Please design the cover over a servo motor's encoder. It also carries the outlet of the signal cable. Measure from the rear shield's rear face, on the shaft axis.

The shield offers a spigot of 74.46, 4.5 long, with an O-ring that needs a 74.5 bore, and M3 threads at (36, 22) and its quarter turns. Heads of other screws, 5.5 across and 3 high, stand on it at (36, -22) and its quarter turns. The body has flats 80 across and 51 wide, with corners on a 79 circle; keys for the mounting bolts pass those corners.

Inside, the encoder is 48 across and ends at 25. Its wires loop out to a radius of 31. On the +x flat, centred at 19.5, the outlet needs an 11 mm wire hole and M3 threads 5 forward at y = -9 and 5 rearward at y = 9. A cable pull of 50 N arrives there. The cover may end at 47. It must resist water jets. Yearly need: 100,000.

A closed pot with a good bore and threads in its side suits die casting at this volume, so it is A380, bored, drilled, tapped and painted. It ends at 30.3, which leaves 2.8 mm between the encoder and the 2.5 mm end wall.

The outside follows the body's outline with 1 degree of draft, so bolt keys still pass. The cast inside has 2 degrees. Only the first 5.5 mm is bored to 74.5, with a chamfered mouth to lead the O-ring in.

Four notches, 5 deep, clear the tie screws' heads and open to the front face, so the die needs no slides for them. They leave 1.4 mm to the bore, and 1.1 mm at its chamfered mouth. The cover's own screws sit in open corners 4.5 mm below the end face, so their heads don't stand out.

Under the outlet the round inside meets a flat outside, so the wall thickens to over 4 mm at the M3 holes. That gives them enough thread without bosses. Both holes run through to the encoder's room, so the outlet's screws go in with a thread locker that also seals against the water jets.

CAD program (build123d, mm):

```python
"""Encoder cover.

z runs to the rear from the motor's mounting face; the shield's rear face, the brief's datum, is at z = 108.
"""

from math import radians, tan
from build123d import *

FRAME = 80
LENGTH = 138.3
SHIELD_END = 108
FLAT_W = 51
WAIST_D = 79
EDGE_R = 2
SCREW_OUT = 36  # body screws: from the axis toward a flat
SCREW_SIDE = 22  # and along that flat
COVER_DRAFT = 1
CORE_DRAFT = 2
POCKET_DRAFT = 5
CLEAR = {2: 2.4, 2.5: 2.9, 3: 3.4}
REAR_BORE = 74.5
FEEDBACK_Z = 127.5
FEEDBACK_SCREWS = [(-5, 9), (5, -9)]
SIGNAL_HOLE = 11  # the encoder's plug passes it
ON_FLOOR = (Align.CENTER, Align.CENTER, Align.MIN)


def slope(angle):
    return tan(radians(angle))


def quartered(x, y):
    return [(x, y), (-y, x), (-x, -y), (y, -x)]


TIE_SCREWS = quartered(SCREW_OUT, -SCREW_SIDE)
COVER_SCREWS = quartered(SCREW_OUT, SCREW_SIDE)


def half_section(*corners, rounded=(), radius=1):
    """An outline of (radius, z) corners to revolve; the corners whose numbers are given are rounded."""
    with BuildSketch(Plane.XZ) as section:
        Polygon(*corners, align=None)
        if rounded:
            fillet([section.vertices().sort_by_distance(corners[k])[0] for k in rounded], radius)
    return section.sketch


def body_outline():
    """Four flats, with the corners recessed for the mounting bolts."""
    with BuildSketch() as outline:
        Rectangle(FRAME, FLAT_W)
        Rectangle(FLAT_W, FRAME)
        Circle(WAIST_D / 2)
        fillet(outline.vertices(), EDGE_R)
    return outline.sketch


COVER_WALL = 2.5
COVER_CAST_BORE = 73.5
COVER_BORE_L = 5.5
NOTCH_L = 5
COVER_SEAT = 133.8
COVER_PIN_D, COVER_PIN_L = 4.4, 16  # cores in the corners
TIE_NOTCH_R, COVER_NOTCH_R = 3.5, 4.8


def corner_notches(side, radius):
    """Four notches round the body screws on one side of the flats, open to the corners."""
    size = 14
    with BuildSketch() as notches:
        with Locations(*quartered(SCREW_OUT - radius + size / 2, side * (SCREW_SIDE - radius + size / 2))):
            RectangleRounded(size, size, radius)
    return notches.sketch


def cover_skin():
    with BuildPart() as skin:
        with BuildSketch(Plane.XY.offset(SHIELD_END)):
            add(body_outline())
        extrude(amount=LENGTH - SHIELD_END, taper=COVER_DRAFT)
        fillet(skin.edges().group_by(Axis.Z)[-1], 1)
    return skin.part


def cover_casting():
    floor, mouth = LENGTH - COVER_WALL, COVER_CAST_BORE / 2
    with BuildPart() as cover:
        add(cover_skin())
        revolve(half_section((0, SHIELD_END), (mouth, SHIELD_END), (mouth - (floor - SHIELD_END) * slope(CORE_DRAFT), floor),
                             (0, floor), rounded=(2,), radius=3), Axis.Z, mode=Mode.SUBTRACT)
        # notches over the tie screws' heads, and seats for the cover's own screws
        with BuildSketch(Plane.XY.offset(SHIELD_END)):
            add(corner_notches(-1, TIE_NOTCH_R))
        extrude(amount=NOTCH_L, taper=POCKET_DRAFT, mode=Mode.SUBTRACT)
        with BuildSketch(Plane.XY.offset(LENGTH)):
            add(corner_notches(1, COVER_NOTCH_R))
        extrude(amount=COVER_SEAT - LENGTH, taper=POCKET_DRAFT, mode=Mode.SUBTRACT)
        with Locations(*[(x, y, SHIELD_END) for x, y in COVER_SCREWS], *[(x, y, SHIELD_END + NOTCH_L) for x, y in TIE_SCREWS]):
            Cone(COVER_PIN_D / 2, COVER_PIN_D / 2 - COVER_PIN_L * slope(2.5), COVER_PIN_L, align=ON_FLOOR, mode=Mode.SUBTRACT)
    return cover.part


FEEDBACK_FACE = Plane((FRAME / 2 - (FEEDBACK_Z - SHIELD_END) * slope(COVER_DRAFT), 0, FEEDBACK_Z),
                      x_dir=(-slope(COVER_DRAFT), 0, 1), z_dir=(1, 0, slope(COVER_DRAFT)))

with BuildPart() as cover:
    add(cover_casting())
    revolve(half_section((0, SHIELD_END), (REAR_BORE / 2 + 0.35, SHIELD_END), (REAR_BORE / 2, SHIELD_END + 1),
                         (REAR_BORE / 2, SHIELD_END + COVER_BORE_L), (0, SHIELD_END + COVER_BORE_L)), Axis.Z,
            mode=Mode.SUBTRACT)
    with Locations(*[(x, y, COVER_SEAT) for x, y in COVER_SCREWS]):
        Hole(CLEAR[3] / 2)
    # wire hole and M3 holes under the feedback outlet
    with BuildSketch(FEEDBACK_FACE.offset(1)):
        Circle(SIGNAL_HOLE / 2)
        with Locations(*FEEDBACK_SCREWS):
            Circle(3 / 2)
    extrude(amount=-10, mode=Mode.SUBTRACT)

result = cover.part
```
